Each first-stage planet of a joint gearbox turns on a 3 x 9 x 2.5 ball bearing, whose inner ring is 4.8 mm outside, and this pin must hold that bearing to its carrier without end play to be set. The carrier is a 1.9 mm steel plate with a 2.97 mm hole; a 0.2 mm shim lies between its rear face and the bearing, a fixed cover stands 3.4 mm behind that face, and another part turns 0.4 mm ahead of the plate's front. At peak the planet pulls sideways with 125 N at the bearing's middle, and 6,000 pins go into a year's joints.

The simplest way to avoid setting end play is to clamp the inner ring solid. The pin has a head, and pressing it home squeezes inner ring and shim against the carrier, while the outer ring stays free.

The head is 4.6 mm across, inside the ring's 4.8 mm, so it can't rub on anything that turns. It is 0.4 mm thick; with bearing and shim that makes 3.1 mm, which leaves 0.3 mm to the cover. The shank is 2.5 + 0.2 + 1.9 = 4.6 mm long and ends flush with the plate's front.

It is ground to 2.99 mm: 0.02 mm tight in the carrier and a hand fit in the bearing. The load's lever is 1.45 mm, so bending is 125 × 1.45 / 2.62 = 69 MPa. I turn it from 16MnCr5 and case-harden it, so the press doesn't score the shank.

The model, in CadQuery:

```python
"""Planet pin.

z = 0 is the head's face that bears on the inner ring, and +z runs forward; the carrier's rear face lies at z = 2.7.
Names that end in _Z are heights along the whole joint's axis, from its rear face.
"""

import cadquery as cq

BODY_L = 40
EDGE = 0.2  # broken edges
PUSH = 0.01  # play of ground shanks that go in by hand
OUTPUT_BEARING = (35, 44, 5)  # 6707-2RS: bore, outside, width
PLANET_BEARING = (3, 9, 2.5)  # MR93, open: 125 N at peak torque, static rating 185 N
SHIM_T = 0.2  # DIN 988
LIP_T = 1
OUTPUT_BEARING_Z = BODY_L - LIP_T - OUTPUT_BEARING[2]
GROOVE_W = 0.5
FLANGE_BACK_Z = OUTPUT_BEARING_Z - GROOVE_W
OUTPUT_FACE, PLANET_GAP = 6, 0.25  # second-stage planets: width of their teeth, and the gap at each end of them
OUTPUT_PLANET_Z = FLANGE_BACK_Z - PLANET_GAP - OUTPUT_FACE
POST_Z = OUTPUT_PLANET_Z - PLANET_GAP
PLATE_T = 1.9
PLATE_Z = POST_Z - PLATE_T
CARRIER_GAP = 0.4
CARRIER_Z = PLATE_Z - CARRIER_GAP - PLATE_T
INPUT_FACE = PLANET_BEARING[2]
INPUT_PLANET_Z = CARRIER_Z - SHIM_T - INPUT_FACE
AXLE_D, AXLE_HEAD_D, AXLE_HEAD_T = PLANET_BEARING[0] - PUSH, 4.6, 0.4  # pressed home, the head clamps the inner ring on the shim
AXLE_L = CARRIER_Z + PLATE_T - INPUT_PLANET_Z

pin = (
    cq.Workplane("XY")
    .circle(AXLE_HEAD_D / 2)
    .extrude(-AXLE_HEAD_T)
    .faces(">Z")
    .workplane()
    .circle(AXLE_D / 2)
    .extrude(AXLE_L)
    .faces(">Z")
    .edges()
    .chamfer(EDGE)
)

result = pin
```
